A blue strip along the roof of a small quadcopter shows which way it points. Some light from the lamps inside reaches it through a slot 1.4 mm wide and 30 mm long, centred on the craft. This part covers the slot and spreads the light.

Datum: the craft's centre, y toward the tail.
- It lies in a pocket in the roof, open upward and symmetrical about the centre line.
- Pocket width: 3.2 mm at its front end, y −17.65; 3.8 mm at y 16; 5.4 mm at y 19.4; 11 mm from y 20.9 to its rear end at y 24.1.
- The pocket's floor follows the roof: it rises 0.9 mm from y −16 to y −3, then falls about 0.7 mm to the rear end.
- The pocket's walls are about 1.5 mm high beside the narrow part.
- Right under the slot, a bar of the black shell crosses from y −4 to y 4 and shuts off the slot's middle 8 mm.
- It must be seen from the side as well as from above.
- Outdoor use; knocks when the craft lands upside down.
- 50,000 a year.

Light has to pass through and the roof takes knocks, so this is blue-tinted polycarbonate, injection moulded. Polycarbonate is clear and much tougher than acrylic.

The outline follows the pocket with about 0.1 mm of play at the sides and the rear. It covers the slot with 2.6 mm to spare in front, and the narrow bar is at least 3 mm wide, which leaves a ledge of 0.8 mm or more on each side of the slot for cement.

The underside repeats the roof's curve, 0.05 mm above the pocket's floor, so the cement film stays even. The top follows the same curve 1.9 mm higher. That keeps the thickness constant, so the part shouldn't sink or look unevenly tinted, and it leaves the narrow bar standing about 0.5 mm proud of the roof, where its edges catch the eye from the side.

It won't glow evenly, though. The shell's bar shades the middle 8 mm, and the wide end lies behind the slot, which stops at y 15; both get only what light spreads along the lens. A window in the shell's bar, 3 mm wide and 5 mm long, would light most of the middle and leave 1.5 mm of the bar in front and behind.

The wide end matters more: it alone tells tail from nose, so as drawn the lit strip doesn't show which way the craft points. The roof needs a second slot under it, running across the craft at y 22.5, 9 mm long and 1.4 mm wide. The shell is open below, and a ledge of 0.8 mm or more is left all round for cement.

The part in CadQuery (millimetres):

```python
"""Spine lens, drawn in its place: x and y from the craft's centre, z from the ground the craft stands on."""

import math
import cadquery as cq

DRAFT = 0.75
NOSE, TAIL = -63.5, 58
HULL_ROWS = [
    (NOSE, 9.3, 78, 82, 2.6),
    (-61, 11, 78.5, 86.6, 2.5),
    (-56, 14, 79, 94, 2.4),
    (-52, 16.2, 80, 99.3, 2.3),
    (-46, 18.2, 82, 105.5, 2.3),
    (-38, 19.8, 84, 111.2, 2.3),
    (-28, 23, 86, 114.5, 2.3),
    (-16, 28, 88, 116.3, 2.35),
    (-3, 32, 89, 117.2, 2.45),
    (11, 33.2, 89, 117, 2.6),
    (25, 31, 89, 116.4, 2.6),
    (40, 26.3, 89, 115, 2.6),
    (TAIL, 22, 89, 112.4, 2.8),
    (70, 20, 89, 110, 2.8),
]
KEEL = 76
CANOPY_TOP = 1.1
SPINE_LENS_PLAN = [(0, -18.6), (1.5, -17.6), (1.8, 16), (2.6, 19.5), (5.4, 21), (5.4, 24), (0, 24)]
SPINE_LENS_TOP = 3


def slope(angle):
    return math.tan(math.radians(angle))


def running(steps):
    """The running total of the steps, from 0."""
    run = [0]
    for step in steps:
        run.append(run[-1] + step)
    return run


def between(rows, x):
    """The row at x, on curves that pass through the given rows and never overshoot them."""
    rates = [[(v - u) / (b[0] - a[0]) for u, v in zip(a, b)] for a, b in zip(rows, rows[1:])]
    slopes = [rates[0], *([2 * p * q / (p + q) if p * q > 0 else 0 for p, q in zip(a, b)] for a, b in zip(rates, rates[1:])), rates[-1]]
    k = min(max(sum(r[0] <= x for r in rows) - 1, 0), len(rows) - 2)
    h = rows[k + 1][0] - rows[k][0]
    t = (x - rows[k][0]) / h
    return [(1 + 2 * t) * (1 - t) ** 2 * a + t * (1 - t) ** 2 * h * p + t * t * (3 - 2 * t) * b + t * t * (t - 1) * h * q for a, b, p, q in zip(rows[k], rows[k + 1], slopes[k], slopes[k + 1])]


def even(rows, count, start, end):
    """Rows at even steps along the surface: a loft through uneven sections bulges."""
    fine = [between(rows, start + (end - start) * k / 200) for k in range(201)]
    run = running(math.hypot(b[0] - a[0], max(abs(v - u) for u, v in zip(a[1:], b[1:]))) for a, b in zip(fine, fine[1:]))
    places = [(s, r[0]) for s, r in zip(run, fine)]
    return [between(rows, between(places, run[-1] * k / (count - 1))[1]) for k in range(count)]


def steep(rows, x, column):
    """How much a wall's thickness grows, measured across, where that column slopes."""
    return math.hypot(1, (between(rows, x + 0.5)[column] - between(rows, x - 0.5)[column]))


def arch(x, half, base, mid, top, fullness, plane):
    """A section at x: a superellipse from mid to top, on drafted flanks that stand on base."""
    lean = slope(2 * DRAFT)
    turns = [k * math.pi / 400 for k in range(401)]
    rise = [abs(math.sin(t)) ** (2 / fullness) * (top - mid) if 0 < k < 400 else 0 for k, t in enumerate(turns)]
    fine = [cq.Vector((half - lean * r) * math.copysign(abs(math.cos(t)) ** (2 / fullness), math.cos(t)), mid + r, x) for t, r in zip(turns, rise)]
    feet = [cq.Vector(side * (half + lean * (mid - base)), base, x) for side in (1, -1)]
    fine = [feet[0], *fine, feet[1]]
    run = running((b - a).Length for a, b in zip(fine, fine[1:]))
    points = [fine[0]]
    for k in range(1, 16):
        s = run[-1] * k / 16
        i = sum(r <= s for r in run) - 1
        points.append(fine[i] + (fine[i + 1] - fine[i]) * ((s - run[i]) / (run[i + 1] - run[i])))
    points.append(fine[-1])
    ways = [cq.Vector(-lean, way, 0).normalized() * (run[-1] / 16) for way in (1, -1)]
    curve = cq.Edge.makeSpline(points, tangents=ways, parameters=list(range(17)), scale=False)
    return cq.Wire.assembleEdges([curve, cq.Edge.makeLine(feet[1], feet[0])]).moved(plane.location)


ALONG_Y = cq.Plane(origin=(0, 0, 0), xDir=(-1, 0, 0), normal=(0, 1, 0))  # sections across the body: local y is up, local z is the craft's y


def hull(out):
    """The body's dome, grown by out."""
    rows = even(HULL_ROWS, 24, NOSE - 0.3 * out, HULL_ROWS[-1][0] + 0.3 * out)
    return cq.Solid.makeLoft([arch(y, half + out * steep(HULL_ROWS, y, 1), KEEL - 2 + 0.3 * out, mid, top + out * steep(HULL_ROWS, y, 3), n, ALONG_Y) for y, half, mid, top, n in rows])


side = SPINE_LENS_PLAN[1:-1]
lens = (
    cq.Workplane("XY", origin=(0, 0, 110))
    .polyline(side + [(-x, y) for x, y in reversed(side)])
    .close()
    .extrude(20)
    .intersect(cq.Workplane(obj=hull(SPINE_LENS_TOP)))
    .cut(cq.Workplane(obj=hull(CANOPY_TOP)))
)

result = lens
```
